Design the rigid body of a robotic mower's drive wheel, 40,000 a year. Zero is the tread's middle plane; z points outward, mm.

- Shaft: hexagon 12 across flats, z 2 to 19, with an M6 thread in its end.
- Motor flange, standing still: radius 25 up to z -11, radius 15 up to z 0.5. Four screw heads on it reach z -7 within radius 21.
- Tread: soft plastic from z -20 to 20, inner radius about 88.5. It needs a hold against creeping off.
- Hubcap: its back is flat at z 25 out to radius 60 and falls to z 23.2 at its edge, radius 72. Five pegs, 6.2 thick and 7 long, stand on radius 48; 2.9 screws enter them from inside.
- Inner cover: a disc at z -15, with five 2.9 screws on radius 70, 36° from the pegs; its posts end at z 10.

The wheel carries up to 100 N and 8 N m, outdoors.

Torque enters at a 12 mm hexagon and leaves at a rim 177 mm across, so the core is a dished face with a rim and ten ribs, moulded in glass-filled polypropylene.

The hexagon's full 17 mm is used. At 8 N m each flat pushes with about 580 N on half its width, 3.5 x 17 mm, or 10 MPa on average. The hub round it is 20 mm across. Beyond the shaft's end 3 mm of plastic remains, which the M6 screw clamps.

Face and rim are 4 mm thick, the ribs 3 mm. The ribs stand 36° apart, and the ten bays between them hold the hubcap's sockets and the inner cover's bosses in turn. Near the hub the ribs are cut back along a slope to clear the motor flange.

At z 18 the rim steps in by almost 3 mm, so the tread can form a lip over its edge.

The part in FreeCAD (millimetres):

```python
"""Wheel core."""

import math

import FreeCAD as App
import Part
from FreeCAD import Vector

WALL = 3
THIN = 2.5
INSIDE_R, ROOT_R = WALL / 2, 0.8  # where walls meet, and at the roots of ribs
SMALL_BOSS, SMALL_PILOT, SMALL_CLEAR = 6.2, 2.3, 3.3  # for 2.9 thread-forming screws
WHEEL_Y, TREAD_W = 165, 40
RIM_R = 86
FACE_Z, FACE_R, FACE_EDGE_Z = 25, 60, 21  # from the wheel's middle plane
WHEEL_WALL = 4
BACK_Z = -15
BACK_SCREW_R = 70
BACK_SEAT = 10
HEX_AF, HEX_L = 12, 17  # the gearmotor's output
ARMS = 5
CAP_PHASE = 135
CAP_SCREW_R, CAP_SCREW_ANGLE, CAP_BOSS_H = 48, -5, 7

ORIGIN, Z_AXIS = Vector(0, 0, 0), Vector(0, 0, 1)


def polar(r, angle):
    return r * math.cos(math.radians(angle)), r * math.sin(math.radians(angle))


def polygon(points):
    """A flat face with the given corners."""
    return Part.Face(Part.makePolygon(points + points[:1]))


def peg(at, d, z0, z1, draft=0.5):
    """A boss or a cored hole: d across at z0, narrower toward z1."""
    h = abs(z1 - z0)
    end_r = d / 2 - h * math.tan(math.radians(draft))
    return Part.makeCone(d / 2, end_r, h, Vector(*at, z0), Vector(0, 0, z1 - z0))


def bore(at, d, z0, z1):
    return Part.makeCylinder(d / 2, z1 - z0, Vector(*at, z0))


def pilot(at, d, mouth, end):
    """A drafted hole for a thread-forming screw."""
    return peg(at, d + 0.12, mouth, end, 0.55)


def circles(shape, r, z):
    """The full circles about the wheel's axis with about this radius, at this height."""
    found = []
    for edge in shape.Edges:
        if len(edge.Vertexes) == 1:
            p = edge.Vertexes[0].Point
            if abs(p.z - z) < 0.01 and abs(math.hypot(p.x, p.y) - r) < 0.1:
                found.append(edge)
    return found


HEX_FROM = WHEEL_Y + FACE_Z - 2 * WALL - HEX_L  # where the hexagon begins, counted from the mower's middle like WHEEL_Y
CAP_SCREWS = [polar(CAP_SCREW_R, CAP_PHASE + CAP_SCREW_ANGLE + i * 360 / ARMS) for i in range(ARMS)]
CORE_R = RIM_R + 2.5  # under the tread
RIB_ANGLES = [CAP_PHASE + CAP_SCREW_ANGLE + (i + 0.5) * 180 / ARMS for i in range(2 * ARMS)]
BACK_SCREWS = [polar(BACK_SCREW_R, a + 90 / ARMS) for a in RIB_ANGLES[::2]]


def core_rim():
    """The wheel core's outer contour, which the tread is moulded on."""
    half = TREAD_W / 2
    return [(CORE_R - 0.3, -half), (CORE_R + 0.2, half - 2), (RIM_R, half - 2), (RIM_R - 0.1, FACE_EDGE_Z)]


half, hub_z, inside = TREAD_W / 2, HEX_FROM - WHEEL_Y, CORE_R - WHEEL_WALL
web = [(8.5, hub_z + 1), (16, hub_z + 1), (30, BACK_Z), (inside + 1, BACK_Z), (inside + 0.5, half - 3), (FACE_R, FACE_Z - 2), (8.5, FACE_Z - 2)]


def is_root(edge):
    """Whether an edge is where a spoke meets the wheel, or the inside bend under a spoke."""
    c = edge.CenterOfMass
    r = math.hypot(c.x, c.y)
    step = 180 / ARMS
    turn = (math.degrees(math.atan2(c.y, c.x)) - RIB_ANGLES[0] + step / 2) % step - step / 2
    if r < 5 or r > inside + 1 or abs(r * math.sin(math.radians(turn))) > WALL / 2:
        return False  # not on a spoke
    if c.z > hub_z + 1.01:
        return c.z < FACE_EDGE_Z + 0.01  # along the hub and the face
    if abs(c.z - hub_z - 1) < 0.01:
        return r < 11 or r > 15  # across the spoke, at the hub and at the bend
    return r > inside - 0.5 and c.z > BACK_Z - 0.01  # at the rim


# the rim and the face
rim_corner = (inside - 0.1, FACE_EDGE_Z - WHEEL_WALL + 0.2)
profile = [(inside + 0.3, -half), *core_rim(), (FACE_R, FACE_Z), (0, FACE_Z), (0, FACE_Z - WHEEL_WALL), (FACE_R - 0.3, FACE_Z - WHEEL_WALL), rim_corner]
core = polygon([Vector(x, 0, z) for x, z in profile]).revolve(ORIGIN, Z_AXIS, 360)
core = core.rotated(ORIGIN, Z_AXIS, RIB_ANGLES[0])
core = core.makeFillet(WALL, circles(core, *rim_corner))

# the hub
core = core.fuse(peg((0, 0), 20.4, FACE_Z - 1, hub_z, 1).rotated(ORIGIN, Z_AXIS, RIB_ANGLES[0]))
core = core.makeFillet(INSIDE_R, circles(core, 10.2, FACE_Z - WHEEL_WALL))

# the spokes, thinner toward the back
top, bottom = FACE_Z - 1, BACK_Z - 1
root_y = WALL / 2
end_y = root_y - (top - bottom) * math.tan(math.radians(0.6))
spoke = polygon([Vector(5, -end_y, bottom), Vector(5, end_y, bottom), Vector(5, root_y, top), Vector(5, -root_y, top)]).extrude(Vector(CORE_R - 5, 0, 0))
spoke = spoke.common(polygon([Vector(x, -5, z) for x, z in web]).extrude(Vector(0, 10, 0)))
core = core.fuse([spoke.rotated(ORIGIN, Z_AXIS, a) for a in RIB_ANGLES])
core = core.makeFillet(ROOT_R, [edge for edge in core.Edges if is_root(edge)])

# the screws
core = core.fuse([peg(at, SMALL_BOSS + 0.2, half + 1, BACK_SEAT) for at in BACK_SCREWS])
core = core.cut([pilot(at, SMALL_PILOT, BACK_SEAT, half - 1) for at in BACK_SCREWS])
core = core.fuse([peg(at, 11.5, FACE_Z - 1, FACE_Z - CAP_BOSS_H - THIN, 1) for at in CAP_SCREWS])
core = core.cut([peg(at, SMALL_BOSS + 0.6, FACE_Z + 1, FACE_Z - CAP_BOSS_H, 1) for at in CAP_SCREWS])
core = core.cut([bore(at, SMALL_CLEAR, 0, FACE_Z) for at in CAP_SCREWS])

# for the gearmotor's hexagon
hex_r = (HEX_AF / 2 + 0.05) / math.cos(math.radians(30))
core = core.cut(polygon([Vector(*polar(hex_r, 60 * i), hub_z) for i in range(6)]).extrude(Vector(0, 0, HEX_L)))
core = core.cut(peg((0, 0), 13, FACE_Z + 1, FACE_Z - WALL, 1))
core = core.cut(bore((0, 0), 6.4, 0, FACE_Z))

result = core
Part.show(result)
```
